This is the tube of an oil cylinder that balances a robot arm. Distances count from its closed end.

- Closed end: a cast steel head with a socket for an 85 mm tube, 12 mm deep. The joint is permanent.
- Piston: 70 mm bore, honed. Its seal runs from 27 mm onward; behind it there is only air.
- Open end at 410 mm: a gland with an M76 × 2 thread, 14 mm long, bears on the end face. Its nose, 69.9 mm across with an O-ring, reaches in to 372 mm.
- Oil port: a round boss, 32 mm across, sits on the side at 364 mm, with its foot 39 mm from the axis. Oil way 14 mm. This joint is permanent too.
- Oil at up to 140 bar between piston and gland.
- Hosed surroundings.
- 1,000 a year.

Drawn S355 tube is the natural start: it welds readily to the head and the boss, and little has to be cut away. Between 85 and 70 mm the wall is 7.5 mm, and 140 bar stretches its inner skin with 73 MPa. Under the boss a round flat leaves 4 mm. Even without counting the boss that is 14 × 35 / 4 = 123 MPa, a third of the yield stress.

Welding pulls the bore out of round, so honing comes last. By then the head closes one end and the stones cannot run through. I therefore open the first 18 mm to 71 mm, with a 2 mm cone after it, as their run-out. The seal starts at 27 mm and never enters it.

At the open end the M76 × 2 thread is 19 mm long. Behind it the 74 mm core bore runs on for 4 mm, where the tool draws out. A cone then leads down to the bore, so the gland's O-ring slides in without being cut. The oil way is drilled at 364 mm, just ahead of the gland's nose. The piston's seal must cross it on the way in, and a sharp inner edge could cut the seal. I therefore round that edge to 1 mm, which widens the hole's mouth to 372 mm, where the nose begins. The open end is only 46 mm away, so the edge is easily ground, and polished free of burr after honing.

The model, in CadQuery:

```python
"""Barrel. z runs along the bore: the closed end lies at z = 56 and the open end at z = 466, so take 56 off z for distances from the closed end. The oil port looks to +y."""

import cadquery as cq

BORE = 70
BARREL_D = 85
BARREL_SPAN = (56, 466)
BORE_RELIEF = (BORE + 1, 18)  # at the welded end, where the hone runs out; the piston's seal stays 6 short of it
GLAND_THREAD = 76
GLAND_IN = 38
OIL_WAY = 14
PORT_BOSS = (32, 14)
PORT_ROUND = 1  # radius of the oil way's inner edge, which the piston's seal crosses on its way in


def barrel_bore(threaded):
    (start, end), (wide, long) = BARREL_SPAN, BORE_RELIEF
    return [(wide / 2, start), (wide / 2, start + long), (BORE / 2, start + long + 2), (BORE / 2, end - 27),
            (GLAND_THREAD / 2 - 1, end - 23), (GLAND_THREAD / 2 - 1, end - 19), (threaded / 2, end - 19), (threaded / 2, end)]


PORT_FLAT = (0, BORE / 2 + 4, BARREL_SPAN[1] - GLAND_IN - OIL_WAY / 2 - 1)

boss_seat = cq.Workplane("XZ", origin=PORT_FLAT).circle((PORT_BOSS[0] + 0.2) / 2).extrude(-3.6)
oil_way = cq.Workplane("XZ", origin=PORT_FLAT).circle(OIL_WAY / 2).extrude(6)

barrel = (
    cq.Workplane("XZ")
    .polyline([*((BARREL_D / 2, z) for z in BARREL_SPAN[::-1]), *barrel_bore(GLAND_THREAD)])
    .close()
    .revolve(360, (0, 0, 0), (0, 1, 0))
    .cut(boss_seat)
    .cut(oil_way)
    # the rim of the oil way in the bore
    .edges(cq.selectors.NearestToPointSelector((0, BORE / 2, PORT_FLAT[2])))
    .fillet(PORT_ROUND)
)

result = barrel
```
